- Fixed half of a one-hand plastic-tube cutter: grip, tube cradle and pivot support. 100,000 a year, for wet sites.
- Datum: pivot axis; y toward the cradle, z along the axis from mid-plane.
- Tube: up to 34.9 mm, centred at y = 53.
- Blade: 1.45 mm thick at z = 0. Shut, its edge is at x = -11.6, y = 29 to 75; it may go 1° further.
- Moving handle: hub 16.65 mm long. Its head's flat side (x = 17 when shut) must stop at 49° open; its grip face (x = -0.3, y = -38) 1° past shut.
- Shaft: 5.96 mm, with a 6.1 mm knurl and 8 mm head in front.
- Button: 32.3 × 16.7 mm oval at y = -1.4, turned 3°, stroke 2.2 mm; two legs, 1.5 × 4 mm, at x = ±7.6; two 5.2 mm springs, 22 mm apart.
- Latch: 3 mm pin at (6.2, -123.3), hub 15 mm long, folds 78°.
- Loads: 300 N at y = -85, 480 N in the cradle.

The blade needs a stiff frame, and this many features in one piece suit a casting. I choose aluminium A380, die cast with slides and powder coated.

The slides form the window between the cheeks, the grip's channel and hollows in the hook. The hollows leave two lips about 1.5 mm thick beside the blade. A slit sawn 1.85 mm wide gives the blade 0.2 mm on each side.

The cheeks are faced 16.8 mm apart, which gives the hub 0.15 mm of end play, and both are bored to 6 mm in line. A face of the window near x = 22, y = -3.5 makes the 49° stop. A cross rib at y = -39 makes the closing stop.

The button's pocket has 0.4 mm of room all round, two spigots for the springs and two holes for the legs. Its floor ends the button's stroke. The tail is drilled 2.97 mm, so that the latch pin is a press fit, and notched for the latch's knob.

CAD program (CadQuery, mm):

```python
"""Body."""

import cadquery as cq
from math import copysign, cos, degrees, radians, sin, tan

OPEN = 49
DRAFT = 1.5
POCKET_DRAFT = 3
SLIDE_DRAFT = 1.2
EDGE, BACK_RADIUS, PANEL_RISE, PANEL_BLEND = 0.8, 3.8, 0.6, 2
RIB, CORE_RADIUS, ROOT_RADIUS, SLIDE_END = 2.2, 1, 0.5, 60
BORE = 6
PRESS = 0.03
CHEEK_FACE = 8.4
SHAFT_HEAD = 8
TAIL_PIN, PIN_LEAD = 3, 4.2
LATCH_PIN_AT = (6.2, -123.3)
HEAD_SIDE = 17
STOP_Y = -39
CHEEK, WINDOW_HALF = 11, 8
BODY_BACK = [(19.5, 27, 0), (26.6, 2.6, 5.5), (17.4, -19.5, 95), (17.4, -88, 700), (15.1, -128.8, 0)]
KNOB_NOTCH = [(2, -114.8, 2), (6.8, -109.8, 4), (2.9, -105, 2)]
JAW_BACK = [(-21.2, 16.8, 50), (-27.7, 67.5, 11)]
JAW_TOP = [(-17.5, 79.2, 24), (9.4, 82.2, 7), (15, 77, 2), (13.4, 74.9, 1.6)]
CRADLE = [(-9.9, 72.2, 20), (-9.9, 37.5, 20)]  # takes tube up to 1-1/4 in CTS, 34.9 mm outside
BODY_FRONT = [(0.6, -131.7, 1.5), *KNOB_NOTCH, (3.1, -76, 300), (-1.4, -41.5, 100), *JAW_BACK, *JAW_TOP, *CRADLE]
BODY_PANEL_BACK = [(18.3, -27.6, 0), (17.9, -88, 700), (16.1, -121.2, 0)]
BODY_PANEL_FRONT = [(9.6, -118.6, 5), (5.4, -114.6, 3), (5.4, -78, 300), (1.4, -45, 3), (12.4, -31, 4)]
STEP_FOOT = [(-15.3, 27, 0), (-19.7, 64.8, 10), (-5.8, 82.2, 10), (25, 85.3, 0), (25, 95, 0), (-40, 95, 0), (-40, 27, 0)]
STEP_LEVEL, STEP_LEAN = 7.5, 55  # the slope from the band along the cradle down to the hook's flank
FLANK = [(29, CHEEK, 0), (43, 8.7, 40), (90, 8.1, 0), (90, 15, 0), (29, 15, 0)]  # (y, z, corner radius) of what thins the hook
LABEL_AT, LABEL_SIZE, LABEL_TURN, LABEL_DEPTH = (13.5, 15.1), (9, 3.4), 18, 0.3
LIP_HALF, HOLLOW_HALF = 2.3, 6.4
HOOK_HOLLOW = [(SLIDE_END, 80, 0), (-16, 76.2, 12), (-24.3, 66.5, 8), (-19, 26, 0), (SLIDE_END, 23, 0)]
LIP_END = [(SLIDE_END, 42, 0), (-2, 40, 0), (-2, 28, 0), (SLIDE_END, 26, 0)]
SLIT, SLIT_RADIUS, SLIT_FLOOR, SLIT_FROM, SLIT_TO = 1.85, 18, -20.5, 26, 79
FACING, FACING_AT = 70, (-21.5, -7.3)  # the disc cutter that faces the cheeks
OVAL_TURN, OVAL_Y, OVAL_CENTRES, BUTTON_WIDTH, BUTTON_PLAY = 3, -1.4, 15.6, 16.7, 0.4
RIM_WIDTH, RIM_TOP, RIM_SLOPE, RIM_DRAFT = 21.2, 13.9, 3.5, 6
FLOOR, SHAFT_SEAT, BUTTON_TOP, BUTTON_WALL, TRAVEL = 9.9, 10.9, 16.1, 1.5, 2.2
ROOF = BUTTON_TOP - BUTTON_WALL
LEG_HOLE = (2.4, 4.8)
BUTTON_FITTED = ROOF - FLOOR
SPRING_PITCH = 22
SPIGOT = 3.3


def turned(x, y, angle):
    a = radians(angle)
    return x * cos(a) - y * sin(a), x * sin(a) + y * cos(a)


def rib(y, root, tip):
    """Corners of a cross rib in a grip's channel."""
    flare = abs(root - tip) * tan(radians(DRAFT))
    return [(root, y + RIB / 2 + flare, 1.5), (tip, y + RIB / 2, 0.6), (tip, y - RIB / 2, 0.6), (root, y - RIB / 2 - flare, 1.5)]


SPRINGS_AT = [turned(0, OVAL_Y + side * SPRING_PITCH / 2, OVAL_TURN) for side in (1, -1)]
WINDOW = [(-SLIDE_END, 31.5, 0), (35, 28.8, 0), (35, -1.6, 0), (*turned(HEAD_SIDE, 16.5, -OPEN), 0.8), (*turned(HEAD_SIDE, 12, -OPEN), 2),
          (14.4, -19.5, 75), *rib(STOP_Y, 14.4, 0.27), *rib(-61, 14.4, 5), *rib(-82, 14.4, 6), (12.4, -126.6, 1.5), (-SLIDE_END, -141.5, 0)]


def rounds(corners, level=0):
    """The start, middle, end and centre of the arc at each corner."""
    points = [cq.Vector(x, y, level) for x, y, _ in corners]
    arcs = []
    for i, (point, (_, _, radius)) in enumerate(zip(points, corners)):
        back = (points[i - 1] - point).normalized()
        ahead = (points[(i + 1) % len(points)] - point).normalized()
        inward = (back + ahead).normalized()
        half_angle = back.getAngle(ahead) / 2
        reach = radius / tan(half_angle)
        to_centre = radius / sin(half_angle)
        arcs.append((point + back * reach, point + inward * (to_centre - radius), point + ahead * reach, point + inward * to_centre))
    return arcs


def outline(corners, plane="XY", level=0):
    """A closed line with rounded corners."""
    line = cq.Workplane(plane).workplane(offset=level)
    for i, (start, middle, end, _) in enumerate(rounds(corners)):
        line = line.lineTo(start.x, start.y) if i else line.moveTo(start.x, start.y)
        if corners[i][2]:
            line = line.threePointArc((middle.x, middle.y), (end.x, end.y))
    return line.close()


def inset(corners, depth):
    """The corners of an outline whose sides are all moved in by depth."""
    points = [cq.Vector(x, y) for x, y, _ in corners]
    area = sum(points[i - 1].cross(points[i]).z for i in range(len(points)))
    side = copysign(1, area)
    moved = []
    for i, (x, y, radius) in enumerate(corners):
        u = (points[i] - points[i - 1]).normalized()
        v = (points[(i + 1) % len(points)] - points[i]).normalized()
        shift = side * depth / (1 + u.dot(v))
        if radius:
            radius -= copysign(1, side * u.cross(v).z) * depth
        moved.append((x - shift * (u.y + v.y), y + shift * (u.x + v.x), radius))
    return moved


def prism(corners, low, high, taper):
    """An outline raised from low to high in flat and conical walls that lean in by taper."""
    top = inset(corners, (high - low) * tan(radians(taper)))
    feet, heads = rounds(corners, low), rounds(top, high)
    faces = [
        cq.Face.makeFromWires(outline(corners, level=low).val()),
        cq.Face.makeFromWires(outline(top, level=high).val()),
    ]
    for i, (foot, head) in enumerate(zip(feet, heads)):
        start, _, end, centre = foot
        if corners[i][2]:
            first, last = start - centre, end - centre
            section = cq.Face.makeFromWires(cq.Wire.makePolygon([start, head[0], head[3], centre], close=True))
            sector = cq.Solid.revolve(section, degrees(first.getAngle(last)), centre, centre + first.cross(last))
            faces.append(cq.Workplane(obj=sector).faces("%CONE").val())
        following = (i + 1) % len(corners)
        wall = cq.Wire.makePolygon([end, feet[following][0], heads[following][0], head[2]], close=True)
        faces.append(cq.Face.makeFromWires(wall))
    return cq.Workplane(obj=cq.Solid.makeSolid(cq.Shell.makeShell(faces)))


def slab(back, front, half):
    """The front half of a grip: drafted from the parting, its back well rounded."""
    spine = cq.Wire.makePolygon([cq.Vector(x, y, half) for x, y, _ in back])

    def along_back(edge):
        places = [edge.positionAt(t) for t in (0, 0.5, 1)]
        return max(spine.distance(cq.Vertex.makeVertex(p.x, p.y, p.z)) for p in places) < 3
    return prism(back + front, 0, half, DRAFT).faces(">Z").edges().filter(along_back).fillet(BACK_RADIUS)


def softened(half, radius):
    """A front half with all its sharp edges above the parting rounded."""
    faces = [(face, face.Edges()) for face in half.faces().vals()]

    def sharp(edge):
        if edge.Center().z <= 0.1:
            return False
        middle = edge.positionAt(0.5)
        normals = [face.normalAt(middle) for face, edges in faces if any(edge.isSame(e) for e in edges)]
        return degrees(normals[0].getAngle(normals[-1])) > 45
    return half.edges().filter(sharp).fillet(radius)


def cored(corners, low, high, way):
    """The room that a slide leaves between two levels; it widens toward x = way."""
    reach = SLIDE_END + 1
    rise = way * tan(radians(SLIDE_DRAFT)) * reach
    wedge = (
        cq.Workplane("XZ", origin=(0, 3 * SLIDE_END, 0))
        .polyline([(-reach, low + rise), (reach, low - rise), (reach, high + rise), (-reach, high - rise)])
        .close()
        .extrude(6 * SLIDE_END)
    )
    return (
        outline(corners, level=-2 * CHEEK)
        .extrude(4 * CHEEK)
        .intersect(wedge)
        .edges()
        .filter(lambda e: abs(e.tangentAt(0.5).z) < 0.5 and abs(e.Center().x) < SLIDE_END - 1)
        .fillet(CORE_RADIUS)
    )


def body_cores():
    """The window with the grip's channel, and the two hollows beside the cradle's lips."""
    hollow = cored(HOOK_HOLLOW, LIP_HALF, HOLLOW_HALF, 1)
    return [cored(WINDOW, -WINDOW_HALF, WINDOW_HALF, -1), hollow, hollow.mirror("XY"), cored(LIP_END, -2 * LIP_HALF, 2 * LIP_HALF, 1)]


def oval(z):
    return cq.Workplane(cq.Plane((*turned(0, OVAL_Y, OVAL_TURN), z), (*turned(1, 0, OVAL_TURN), 0), (0, 0, 1)))


relief = prism(STEP_FOOT, STEP_LEVEL, CHEEK + 0.5, -STEP_LEAN).intersect(outline(FLANK, "YZ", -SLIDE_END).extrude(2 * SLIDE_END))
blank = slab(BODY_BACK, BODY_FRONT, CHEEK).cut(relief)

above_rim = (
    cq.Workplane("YZ", origin=(-RIM_WIDTH, turned(0, OVAL_Y, OVAL_TURN)[1], RIM_TOP))
    .transformed(rotate=(0, 0, RIM_SLOPE))
    .rect(3 * RIM_WIDTH, 10, centered=(True, False))
    .extrude(2 * RIM_WIDTH)
)
rim = (
    oval(CHEEK)
    .slot2D(OVAL_CENTRES + RIM_WIDTH, RIM_WIDTH, 90)
    .extrude(5, taper=RIM_DRAFT)
    .cut(above_rim)
    .faces(">Z")
    .edges()
    .fillet(EDGE)
)

# for the button; on its floor are a seat for the shaft's head and spigots for the springs
pocket_width = BUTTON_WIDTH + 2 * BUTTON_PLAY
seat = cq.Workplane("XY", origin=(0, 0, FLOOR)).circle(SHAFT_HEAD / 2 + 1).extrude(SHAFT_SEAT - FLOOR, taper=RIM_DRAFT)
spigots = (
    cq.Workplane("XY", origin=(0, 0, FLOOR))
    .pushPoints(SPRINGS_AT)
    .circle(SPIGOT / 2)
    .extrude(BUTTON_FITTED - TRAVEL - 0.7, taper=RIM_DRAFT)
)
pocket = (
    oval(FLOOR)
    .slot2D(OVAL_CENTRES + pocket_width, pocket_width, 90)
    .extrude(BUTTON_TOP - FLOOR, taper=-POCKET_DRAFT)
    .cut(seat)
    .cut(spigots)
    .faces("<Z")
    .edges()
    .fillet(ROOT_RADIUS)
)

pin_lead = cq.Solid.makeCone(PIN_LEAD / 2 - 1, PIN_LEAD / 2 + 1, 2, cq.Vector(*LATCH_PIN_AT, CHEEK - 1))
body = (
    softened(blank, EDGE)
    .union(softened(slab(BODY_PANEL_BACK, BODY_PANEL_FRONT, CHEEK + PANEL_RISE), PANEL_BLEND))
    .cut(cq.Workplane(obj=pin_lead))
    .mirror("XY", union=True)
)
for core in body_cores():
    body = body.cut(core)
body = body.union(rim)

cheek = max(body.faces().filter(lambda f: abs(f.Center().z - CHEEK) < 0.01).vals(), key=lambda f: f.Area())
rim_foot = max(cheek.innerWires(), key=lambda w: w.Center().y)
body = body.newObject(rim_foot.Edges()).fillet(ROOT_RADIUS)

# holes for the button's legs
leg_holes = (
    oval(WINDOW_HALF - 0.5)
    .rarray(BUTTON_WIDTH + 0.5 - LEG_HOLE[0], 1, 2, 1)
    .rect(LEG_HOLE[0] - 2 * ROOT_RADIUS, LEG_HOLE[1] - 2 * ROOT_RADIUS)
    .offset2D(ROOT_RADIUS)
    .extrude(SHAFT_SEAT - WINDOW_HALF, taper=-POCKET_DRAFT)
)
label = (
    cq.Workplane("XY", origin=(*LABEL_AT, CHEEK - LABEL_DEPTH))
    .transformed(rotate=(0, 0, LABEL_TURN))
    .rect(LABEL_SIZE[0] - 1, LABEL_SIZE[1] - 1)
    .offset2D(0.5)
    .extrude(LABEL_DEPTH, taper=-RIM_DRAFT)
)
body = body.cut(pocket).cut(leg_holes).cut(label)

bore = cq.Workplane("XY").cylinder(4 * CHEEK, BORE / 2)
latch_pin = cq.Workplane("XY").center(*LATCH_PIN_AT).cylinder(4 * CHEEK, (TAIL_PIN - PRESS) / 2)
facing = cq.Workplane("XY").center(*FACING_AT).cylinder(2 * CHEEK_FACE, FACING / 2)
# the sawn slit
slit = (
    cq.Workplane("XY", origin=(SLIT_FLOOR, SLIT_FROM, 0))
    .box(SLIDE_END, SLIT_TO - SLIT_FROM, SLIT, centered=(False, False, True))
    .edges("|Z")
    .fillet(SLIT_RADIUS)
)

result = body.cut(bore).cut(latch_pin).cut(facing).cut(slit)
```
